- Job: keeps the ball tips of three levelling screws down in the foot plate of a surveying instrument, without play, while the screws turn and lean up to 3°.
- Datum: the top of the foot plate's central boss, 34 mm across, on which the part lies.
- Centre: a threaded bush, 24 mm outside, stands up through it. Its thread begins 0.5 mm above the datum, over an undercut 22.4 mm across. A round washer, 69 mm across, clamps it from above.
- Screws: on a 120 mm circle, 120° apart. Each has a 4.5 mm neck above a 7 mm shoulder; the shoulder's top is 0.7 mm above the datum. The screws lean about the centres of their ball tips, 3 mm below the datum.
- Hold-down: about 20 N on each shoulder.
- The screws are already in place when the part goes on, and their tips cannot pass through a hole that fits the neck.
- Room: inside the foot plate's triangle, 43 mm from centre to side, with its tips cut at 70 mm.
- Outdoors, wet, -20 to +50 °C; 3,000 a year.

The shoulders lift the corners by 0.7 mm, so the part can be its own spring: a flat plate of 301 spring steel, 0.76 mm thick. It is laser-cut, because 3,000 a year does not pay for a stamping tool.

The outline is a triangle, 42 mm from centre to side and cut at 68 mm, just inside the foot plate. The 24.2 mm hole is to centre it on the bush, but the bush's undercut faces 0.5 of the plate's 0.76 mm, and only the start of the thread is left to hold it. The bush's designer is therefore asked to move the undercut down by 1 mm. It then ends 0.5 mm below the datum, the thread runs through the whole hole, and the play is 0.1 to 0.2 mm to each side.

Each corner bends over the 25.5 mm between washer and screw. At the washer the plate is about 57 mm wide, so 20 N gives 20 × 25.5 / (57 × 0.76² / 6) = 93 MPa, far below what spring steel bears. The 20 N itself is an estimate, to be tested.

Closed holes could not pass the tips. The three slots are therefore 5.8 mm wide, follow the 120 mm circle and run out through the plate's edge. The plate is offered up twisted and then turned, and all three necks enter together. Nothing but the eye lines it up with the foot plate before it is clamped, so the slots run on 2° past the necks: that leaves 2.7 mm before their closed ends, and the necks can lean that way too.

The lean sets the slots' width. At 3° the neck moves (3 + 0.7 + 0.76) × tan 3° = 0.23 mm at the plate's top. With the undercut lowered, the hole's play takes up to 0.2 mm more, and the bush's own play in the foot plate 0.1 mm: 0.53 mm in all. Slots 5 mm wide would leave 0.25 mm on each side of the neck, so a neck could strike the plate even upright, and push its tip off its seat as it leans. At 5.8 mm there is 0.65 mm on each side, which leaves 0.12 mm for errors of cutting and casting. The 7 mm shoulder reaches 0.6 mm under the plate on each side. At full lean, with all the play to one side, 0.6 - (3 + 0.7) × tan 3° - 0.3 = 0.1 mm is left on one side and 1.1 mm on the other, so the plate still bears on it.

The part in build123d (millimetres):

```python
"""Spring plate."""

import math
from build123d import *

UP = (0, 0, 1)


def polar(radius, angle, z=None):
    x, y = radius * math.cos(math.radians(angle)), radius * math.sin(math.radians(angle))
    return (x, y) if z is None else (x, y, z)


def slope(angle):
    return math.tan(math.radians(angle))


FOOTSCREW_R = 60
FOOTSCREW_ANGLES = (0, 120, 240)
PLATE_APOTHEM = 43
PLATE_TIP = 70
SPRING_T = 0.76


def turning(points):
    return 1 if sum(p[0] * q[1] - q[0] * p[1] for p, q in zip(points, [*points[1:], points[0]])) > 0 else -1


def outline(points, plane=Plane.XY):
    """A sketch through the corners (u, v) or (u, v, radius)."""
    points, runs = list(points)[::turning(points)], []
    for before, here, after in zip(points[-1:] + points[:-1], points, points[1:] + points[:1]):
        p, radius = Vector(*here[:2]), here[2] if len(here) > 2 else 0
        a, b = (Vector(*before[:2]) - p).normalized(), (Vector(*after[:2]) - p).normalized()
        half = math.radians(a.get_angle(b)) / 2
        reach = radius / math.tan(half)
        runs.append((p + a * reach, p + (a + b).normalized() * (radius / math.sin(half) - radius), p + b * reach) if radius else (p,))
    edges = []
    for run, following in zip(runs, runs[1:] + runs[:1]):
        edges += [Edge.make_three_point_arc(*run)] if len(run) > 1 else []
        edges += [Edge.make_line(run[-1], following[0])] if (run[-1] - following[0]).length > 1e-6 else []
    return plane * Face(Wire(edges))


def turned_by(points, angle, at=(0, 0)):
    c, s = polar(1, angle)
    return [(at[0] + p[0] * c - p[1] * s, at[1] + p[0] * s + p[1] * c, *p[2:]) for p in points]


def triangle(apothem, tip, radius):
    half = (2 * apothem - tip) * slope(30)
    return [corner for a in FOOTSCREW_ANGLES for corner in turned_by([(tip, -half, radius), (tip, half, radius)], a)]


def spring_plate():
    with BuildSketch() as plate:
        add(outline(triangle(PLATE_APOTHEM - 1, PLATE_TIP - 2, 4)))
        Circle(12.1, mode=Mode.SUBTRACT)
        for angle in FOOTSCREW_ANGLES:  # open slots for the footscrews' necks, with room to lean; they run on 2 degrees past the necks
            add(SlotArc(Edge.make_circle(FOOTSCREW_R, start_angle=angle - 2, end_angle=angle + 22), 5.8, mode=Mode.PRIVATE), mode=Mode.SUBTRACT)
    return plate.sketch


with BuildPart() as plate:
    extrude(spring_plate(), SPRING_T, dir=UP)

result = plate.part
```
